Two of these hang under a moving carriage and meet the end buffers; one design should serve both places. Datum: the carriage's underside. Each place has two 11 mm screw holes, 30 mm apart, with an 8 mm hardened m6 dowel midway that reaches down 10 mm. The dowel is pressed into the block and is a push fit in the carriage. At the front the holes lie in line with the travel, 15 and 45 mm from the carriage's end. At the rear they lie across it, 15 mm from the end, and only 36 mm of length is free there. The contact face must be flush with the carriage's end. The buffer is 30 mm in diameter, its axis 17 mm below the datum and in line with the dowel. The beam is 43 mm below the datum. Peak force 10 kN. Indoors. 400 a year.

A block 30 × 60 in plan fits both places: lengthwise at the front, crosswise at the rear, where 30 mm goes into the 36 available. In both, the face comes out flush with the carriage's end.

The buffer's lower edge is 17 + 15 = 32 mm below the carriage, so the block is 32 high. That leaves 11 mm to the beam.

The rear place loads the screws harder. There 10 kN × 17 mm = 170 N m tips the block over a 15 mm lever, 5.7 kN for each M10. The threads run right through, which suits the tap and gives ample engagement in S235. The dowel sits in a reamed hole 10 deep and takes the shear. The block is milled from flat bar.

CAD program (build123d, mm):

```python
"""Striker. Origin: middle of its lower face; the carriage's underside is at Z = 32."""

from build123d import *

EDGE_BREAK = 0.5
PIN_TIGHT = 0.02  # holes that hold an m6 dowel are reamed so much under size
STOP_W = 30
STOP_L = 60
STOP_CORNER = 2
STOP_M, STOP_PITCH = 10, 30
SHEAR_PIN_D = 8
SHEAR_PIN_L = 20
SHEAR_PIN_SUNK = SHEAR_PIN_L / 2
STRIKER_H = 32


def row(middle, pitch, count):
    return [middle + pitch * (k - (count - 1) / 2) for k in range(count)]


def grid(xs, ys):
    return [(x, y) for x in xs for y in ys]


STOP_HOLES = grid([0], row(0, STOP_PITCH, 2))


def stop_outline():
    with BuildSketch() as outline:
        RectangleRounded(STOP_W, STOP_L, STOP_CORNER)
    return outline.sketch


with BuildPart() as striker:
    extrude(stop_outline(), STRIKER_H)
    chamfer(striker.edges().group_by(Axis.Z)[0], 2 * EDGE_BREAK)
    with Locations(STOP_HOLES):
        Hole(STOP_M / 2)
    with Locations((0, 0, STRIKER_H)):
        Hole((SHEAR_PIN_D - PIN_TIGHT) / 2, SHEAR_PIN_SUNK)

result = striker.part
```
